Each elbow of a massage robot's arm has an opening through which fitters reach screws and plugs. It needs a lid that is smooth to the touch, since the arm moves close to people.

Datum: the centre of the flat ring inside the elbow, on its upper face; x points to the elbow's solid end.

- The ring lies in a round recess 89 mm across, open away from x.
- The elbow's outside is a cylinder 92 mm across along x, its axis 5 mm above the ring. The lid should carry on that shape.
- Six M4 screw heads, 7 across and 4 high, stand on the ring on a 79 mm circle, at 30° and every 60° on.
- M3 threads for the lid: same circle, at 120° and 240° from x.
- Leads loop up to 25 mm above the ring.
- The lid carries no load beyond handling.

Yearly need: 80.

The lid is a half dome that runs on as a vault to the elbow's cheeks. Its radius is 44 mm, and its top stands 50.5 mm above the ring, half a millimetre under the elbow's own 51. No edge of the lid stands proud, but the elbow's own edges do: by about 2 mm round the lid's foot, and by up to 3 mm where the cheeks end. These must be rounded to 0.5 mm before the arm runs near people.

This shape has inside pockets and screw wells in different places. Eighty a year would not repay a mould, so it is sintered in PA12 with a 1.8 mm wall. The inside is hollow and open toward the elbow, which leaves the leads their room.

Two columns inside the wall take the M3 screws. Each head sits on 4.5 mm of material at the bottom of a 6 mm well, below the surface and within reach of a straight driver. Left plain, the outer lip of each well would run out to a sharp edge of about 15°, which is not smooth to the touch. Both mouths are therefore rounded to 0.5 mm, which takes the outer lip back by about 4 mm.

The M4 heads would touch the wall, so the rim has four pockets, 7.6 mm across and 4.5 deep; the other two heads stand in the open side. Pockets of 7.1 mm would clear the heads by only 0.05 mm all round, which is less than sintering can hold, so the lid might not go down. At 7.6 mm they clear them by 0.3 mm and leave 0.7 mm of wall. The lid clears the 89 mm recess by 0.3 mm.

The model, in build123d:

```python
"""Large cap. A half dome that runs on as a vault, up to the elbow's cheeks.

The origin lies on the axis of the elbow's outside, 5 above the ring's upper face, which is at z = -5.
"""

from collections import namedtuple
from math import cos, radians, sin
from build123d import *

CLEAR = {2.5: 2.9, 3: 3.4, 4: 4.5, 5: 5.5, 6: 6.6, 8: 9, 10: 11}
CAP_HEAD = {2.5: 4.5, 3: 5.5, 4: 7, 5: 8.5, 6: 10, 8: 13, 10: 16}


class Bearing(namedtuple("Bearing", "name bore outside width race")):
    """A ball bearing, with its journal to m5, and its seat to N7 or, where it floats or is bonded, to H7."""

    journal = property(lambda b: b.bore + 0.01)
    seat = property(lambda b: b.outside - 0.01)
    floating = property(lambda b: b.outside + 0.01)
    bonded = property(lambda b: b.outside + 0.02)


B6805 = Bearing("6805", 25, 37, 7, 28.8)


def polar(radius, angle, centre=Vector()):
    return centre + Vector(radius * cos(radians(angle)), radius * sin(radians(angle)))


WALL_Z = 24.6
RECESS_DEPTH = 2.5
FLANGE = 9
RING = 6
FACE_ANGLES = range(30, 360, 60)
BOSS_RECESS = 1.5
Core = namedtuple("Core", "name bearing shaft_body seal tube tube_bore bush board board_pcd board_hole stator race")
BIG_CORE = Core("Large", B6805, 28, (33, 4), 16, 13, (18, 8), 68, 58, 14, 16, 11)
Gear = namedtuple("Gear", "d width pilot pilot_high screws screw pcd cup length boss boss_t bore boss_screw boss_pcd cam")
GEAR_25 = Gear(85, 10, 67, 3, 16, 4, 75, 63, 34, 40, 3, 20, 6, 30, 9)


class Size(namedtuple("Size", "name d bore screw motor rotor core gear ratio gear_screw boss_screw race hub_screws hub_pcd")):
    """A joint size, and the heights of its stack above the rear face."""

    pcd = property(lambda s: (s.d + s.bore) / 2)
    wall_end = property(lambda s: WALL_Z + 2 + s.core.bearing.width)
    stator_z = property(lambda s: s.wall_end + 1)
    shield_z = property(lambda s: s.stator_z + s.core.stator - 2)
    gear_z = property(lambda s: s.shield_z + s.core.bearing.width + 1 + s.core.seal[1])
    shim_z = property(lambda s: s.gear_z + s.gear.width)
    teeth_z = property(lambda s: s.gear_z + 0.5)
    teeth_end = property(lambda s: s.teeth_z + s.gear.cam)
    boss_z = property(lambda s: s.gear_z + s.gear.length)
    race_z = property(lambda s: s.boss_z - BOSS_RECESS)
    flange_z = property(lambda s: s.race_z + s.core.race)
    length = property(lambda s: s.flange_z + FLANGE)
    hub_seat = property(lambda s: s.length - RECESS_DEPTH - s.screw - 0.1)
    face_screw = property(lambda s: f"Cap screw M{s.screw}x12")


LARGE = Size("Large", 88, 70, 4, 68, 42, BIG_CORE, GEAR_25, 160, "Cap screw M4x50", "Cap screw M6x12", 63, 12, 52)
Elbow = namedtuple("Elbow", "name ring face sink reach bore access tee")  # sizes on its ring and its face, and how far these lie from the crossing
BIG_ELBOW = Elbow("Large", LARGE, LARGE, 11, 53, 24, 9.5, True)
CAP_WALL = 1.8
CAP_RISE = 1.5
CAP_ANGLES = (120, 240)
UP = (0, 0, 1)
DOWN = (0, 0, -1)
RIGHT = (1, 0, 0)
ON_BASE, HANGING = (Align.CENTER, Align.CENTER, Align.MIN), (Align.CENTER, Align.CENTER, Align.MAX)


def aim(point, way=UP):
    """A place whose z points that way: out of a hole, or toward a screw's head."""
    return Location(Plane(Vector(point), z_dir=way))


def circle_of(pcd, angles, z, way=UP):
    return [aim(polar(pcd / 2, a, Vector(0, 0, z)), way) for a in angles]


def drill(d, depth, spots):
    with Locations(*spots):
        Cylinder(d / 2, depth, align=HANGING, mode=Mode.SUBTRACT)


def block(x, y, z, mode=Mode.ADD):
    """A box between the given limits."""
    with Locations((sum(x) / 2, sum(y) / 2, sum(z) / 2)):
        Box(abs(x[1] - x[0]), abs(y[1] - y[0]), abs(z[1] - z[0]), mode=mode)


CAP_SEAT = 4.5  # under the heads of the cap's screws
WELL_ROUND = 0.5  # at the mouths of their wells, whose outer lips would be sharp without it
HEAD_PLAY = 0.3  # all round the ring's screw heads, as much as sintering needs
elbow = BIG_ELBOW

ring, top = elbow.ring, RING - elbow.sink

def dome(radius, low):
    with BuildPart() as solid:
        with BuildSketch(Plane.YZ) as arch:
            with BuildLine():
                Polyline((0, CAP_RISE + radius), (0, low), (radius, low), (radius, CAP_RISE))
                RadiusArc((radius, CAP_RISE), (0, CAP_RISE + radius), -radius)
            make_face()
        revolve(arch.sketch, Axis.Z, 180)
        extrude([*arch.sketch.faces(), *arch.sketch.mirror(Plane.XZ).faces()], ring.d, dir=RIGHT)
    return solid.part

with BuildPart() as hollow:
    Cylinder(ring.d / 2 - CAP_WALL + 0.2, 2 * ring.d)
    block((0, ring.d), (-0.4 * ring.d, 0.4 * ring.d), (-ring.d, ring.d))
    add(dome(ring.d / 2 - CAP_WALL, top - 1), mode=Mode.INTERSECT)
    with Locations(*circle_of(ring.pcd - 1.4, CAP_ANGLES, top - 1)):  # the columns for the cap's screws stay solid
        Cylinder(4.6, ring.d / 2, align=ON_BASE, mode=Mode.SUBTRACT)
with BuildPart() as cap:
    add(dome(ring.d / 2, top))
    # The wells are cut and their mouths rounded while the dome is still plain
    drill(6, ring.d, [Rot(0, 0, a) * Pos(ring.pcd / 2, 0, top + CAP_SEAT) * Rot(0, 180, 0) for a in CAP_ANGLES])
    fillet(cap.edges().filter_by(GeomType.BSPLINE), WELL_ROUND)
    add(hollow.part, mode=Mode.SUBTRACT)
    Cylinder(ring.d / 2 + 0.2, 2 * ring.d, mode=Mode.INTERSECT)
    drill(CAP_HEAD[ring.screw] + 2 * HEAD_PLAY, ring.screw + 0.5, circle_of(ring.pcd, FACE_ANGLES, top, DOWN))
    drill(CLEAR[3], CAP_SEAT, circle_of(ring.pcd, CAP_ANGLES, top, DOWN))

result = cap.part
```
